A track sprocket on our teaching robot is made of two of these, set back to back. Please design the one piece that serves on both sides of the joint; 12,000 a year. The joint plane is your datum.

The drive is an 8 mm coupling end with flats 6.4 apart. Its shoulder, or on the other side a 12 mm washer under an M4 cap screw (head 7 across, 4 high), bears 3 mm from the datum. The coupling's body behind the shoulder is 9.5 across.

The track wraps the wheel with 3.5 mm round hinge barrels, 8.2 pitch, 20 to a full turn. Teeth can enter it between 13.5 and 16.8 from the datum, and a bar closes that window at radius 27.5. The track's guide horns reach in to radius 20.4, up to 7.1 from the datum. A stalled motor puts 0.25 N m on the wheel, which is 9.5 N at the teeth.

The drive sits at the joint but the teeth must stand 14 mm away, so the hub is a cup. Its floor is 3 mm thick, and its wall flares from 6.4 to 9 mm inside radius, which clears the washer and lets the mould's core draw out. ABS is stiff enough and moulds accurately.

The toothed ring is 2.4 mm thick, from 13.9 to 16.3, with at least 0.4 mm free on either side in the track. Seats of 1.8 mm radius take the 1.75 mm barrels. The tips end at 27.3, just under the bar. If one tooth takes the whole 9.5 N, it shears over 2.4 x 4.6 mm, 0.9 MPa.

Eight ribbed spokes join ring and cup, and a bead stiffens the ring. The teeth lie symmetrically about the drive flats, so when two pieces are set back to back their rows line up.

CAD program (CadQuery, mm):

```python
"""Sprocket half."""

import math
import cadquery as cq

PITCH = 8.2
TEETH = 20
TOOTH_ANGLE = 360 / TEETH
PITCH_R = PITCH / 2 / math.sin(math.pi / TEETH)
TOOTH_Z, TOOTH_TIP_R, SEAT_R, FLANK_ANGLE = (13.9, 16.3), 27.3, 1.8, 25
RING_R, SPOKES, SPOKE_W = 20.5, 8, 4
CUP_FLOOR, CUP_R, CUP_TOP, WHEEL_WALL = 3, (6.4, 9), 17.8, 2
DRIVE_D = 8
DRIVE_FLATS = 6.4
DRIVE_PLAY = 0.1


def turned(profile):
    """Revolves (radius, z) corners about z."""
    return cq.Workplane("XZ").polyline(profile).close().revolve(360, (0, 0, 0), (0, 1, 0))


flank = math.radians(FLANK_ANGLE)
foot, mouth = (-SEAT_R * math.sin(flank), SEAT_R * math.cos(flank)), (2, SEAT_R / math.cos(flank) + 2 * math.tan(flank))

# toothed ring and spokes
thickness = TOOTH_Z[1] - TOOTH_Z[0]
half = cq.Workplane("XY", origin=(0, 0, TOOTH_Z[0])).circle(TOOTH_TIP_R).circle(RING_R).extrude(thickness)
gap = (
    cq.Workplane("XY", origin=(PITCH_R, 0, TOOTH_Z[0]))
    .moveTo(foot[0], -foot[1])
    .lineTo(mouth[0], -mouth[1])
    .lineTo(*mouth)
    .lineTo(*foot)
    .threePointArc((-SEAT_R, 0), (foot[0], -foot[1]))
    .close()
    .extrude(thickness)
)
for k in range(TEETH):
    half = half.cut(gap.rotate((0, 0, 0), (0, 0, 1), (k + 0.5) * TOOTH_ANGLE))
spokes = (
    cq.Workplane("XY", origin=(0, 0, TOOTH_Z[0]))
    .polarArray((CUP_R[1] + RING_R) / 2 + 0.75, 0, 360, SPOKES)
    .rect(RING_R - CUP_R[1] + 0.5, SPOKE_W)
    .extrude(thickness)
)
half = half.union(spokes)

# hub cup, stiffening bead and spoke ribs
top_r = CUP_R[1] + WHEEL_WALL
cup = turned([(0, 0), (CUP_R[0] + WHEEL_WALL - 0.3, 0), (top_r, TOOTH_Z[0]), (top_r - 0.2, CUP_TOP), (CUP_R[1], CUP_TOP), (CUP_R[0], CUP_FLOOR), (0, CUP_FLOOR)])
cup = cup.edges("%CIRCLE").filter(lambda e: abs(e.Center().z - CUP_FLOOR) < 0.01).fillet(0.4)
bead = TOOTH_Z[1] + 0.8
rim = turned([(RING_R + 0.6, TOOTH_Z[1]), (RING_R + 2.2, TOOTH_Z[1]), (RING_R + 2, bead), (RING_R + 0.8, bead)])
half = half.union(cup).union(rim)
rib = (
    cq.Workplane("XZ")
    .polyline([(top_r - 1, TOOTH_Z[1]), (RING_R + 1.2, TOOTH_Z[1]), (RING_R + 1.2, bead - 0.2), (top_r - 1, CUP_TOP - 0.2)])
    .close()
    .extrude(0.7, both=True)
)
for k in range(SPOKES):
    half = half.union(rib.rotate((0, 0, 0), (0, 0, 1), k * 360 / SPOKES))

# bore with two flats
bore = (
    cq.Workplane("XY")
    .circle((DRIVE_D + DRIVE_PLAY) / 2)
    .extrude(CUP_FLOOR)
    .intersect(cq.Workplane("XY").rect(DRIVE_FLATS + DRIVE_PLAY, 2 * DRIVE_D).extrude(CUP_FLOOR))
)

result = half.cut(bore)
```
